The robot's power electronics need a floor above the drive motors. x is from the centre, y forward from the rear wall.

- Supports: cross tubes 40 wide at y 130 and 460, with M6 rivet nuts at x ±110, whose heads stand 1.5 mm above the tubes.
- Units, all with M5 screws from above: motor controller about (0, 255), screws at ±75, ±62; contactor (−48, 385), ±38 along y; converter (48, 385) and fuse (−112, 385), both ±42 along y; a splash wall at x −120, 0 and 120, y 161.
- Leads go down at x ±150, y 240, 366 and 392, each through a 20 mm grommet for 3 mm sheet.
- Free room: x ±172, y 112 to 485.

The units weigh 2.7 kg; reckon with 5 g over stones. The controller has to lose its heat through this floor. Nobody can reach underneath once it is in. Dry inside the hull. 60 a year.

Heat decides the material: aluminium spreads the controller's loss over the whole floor. I take 3 mm 5052-H32, which also suits the grommets, and leave it bare, because the place is dry. Paint 0.1 mm thick would hardly insulate, and it radiates far better than bare aluminium (emissivity about 0.9 against 0.1), so a matt coat is the remedy if the floor runs too hot.

The plate is 336 x 366 mm, inside the free room on all sides, and rests on the heads of the four rivet nuts, 1.5 mm above the cross tubes. At 5 g the units press with about 130 N. In the middle of the 330 mm span that is 130 × 330 / 4 = 10.7 N m. Across the row with two 20 mm holes the section is 296 × 3² / 6 = 444 mm³, so 24 MPa. It needs no folds and stays a flat laser-cut blank.

Since nobody reaches underneath, thirteen M5 clinch nuts are pressed in beforehand and every unit is screwed down from above. Four 6.6 mm holes take the M6 screws. The corners are rounded to 6 mm.

CAD program (OpenSCAD, mm):

```openscad
// Deck.

$fn = 96;

SIDES = [-1, 1];  // left, right
CLEAR = 6.6;  // ISO 273 clearance hole, M6
CLINCH_HOLE = 6.4;  // M5
GROMMET_HOLE = 20;
TUBE = 40;
CROSS_Y = [130, 460];
DECK_SCREW_X = 110;
HOUSING_IN = 185;
GEAR_W = 70;
GEAR_X = HOUSING_IN - GEAR_W / 2;
MOTOR_LEAD_Y = 240;
RELEASE_Y = 366;
BRAKE_LEAD_Y = 388;
ENCODER_LEAD_Y = 396;
SPINE_FRONT = 110;
DECK_T = 3;
DECK_HALF = 168;
DECK_GROMMET_Y = [MOTOR_LEAD_Y, RELEASE_Y, (BRAKE_LEAD_Y + ENCODER_LEAD_Y) / 2];
PARTITION_SCREWS = [for (x = [-120, 0, 120]) [x, 161]];
DRIVER_AT = [0, 255];
DRIVER_HOLES = [for (x = [-75, 75], y = [-62, 62]) [x, y]];
CONTACTOR_AT = [-48, 385];
CONTACTOR_HOLES = [[0, -38], [0, 38]];
CONVERTER_AT = [48, 385];
CONVERTER_HOLES = [[0, -42], [0, 42]];
FUSE_AT = [-112, 385];
FUSE_HOLES = [[0, -42], [0, 42]];
DECK_UNITS = [
    for (unit = [
        [DRIVER_AT, DRIVER_HOLES],
        [CONTACTOR_AT, CONTACTOR_HOLES],
        [CONVERTER_AT, CONVERTER_HOLES],
        [FUSE_AT, FUSE_HOLES]
    ])
    for (p = unit[1]) unit[0] + p
];

// A box over three [from, to] spans, with its upright edges rounded.
module block(x, y, z, radius = 0) {
    translate([x[0], y[0], z[0]])
        linear_extrude(z[1] - z[0])
            offset(r = radius) offset(delta = -radius)
                square([x[1] - x[0], y[1] - y[0]]);
}

// Holes along the z axes of these places, through what lies within depth of them.
module holes(d, places, depth = 8) {
    for (p = places)
        translate([p[0], p[1], -depth])
            cylinder(d = d, h = 2 * depth);
}

difference() {
    block([-DECK_HALF, DECK_HALF], [SPINE_FRONT + 4, CROSS_Y[1] + TUBE / 2], [0, DECK_T], 6);
    holes(CLEAR, [for (s = SIDES, y = CROSS_Y) [s * DECK_SCREW_X, y]]);
    holes(CLINCH_HOLE, concat(DECK_UNITS, PARTITION_SCREWS));
    holes(GROMMET_HOLE, [for (s = SIDES, y = DECK_GROMMET_Y) [s * GEAR_X, y]]);
}
```
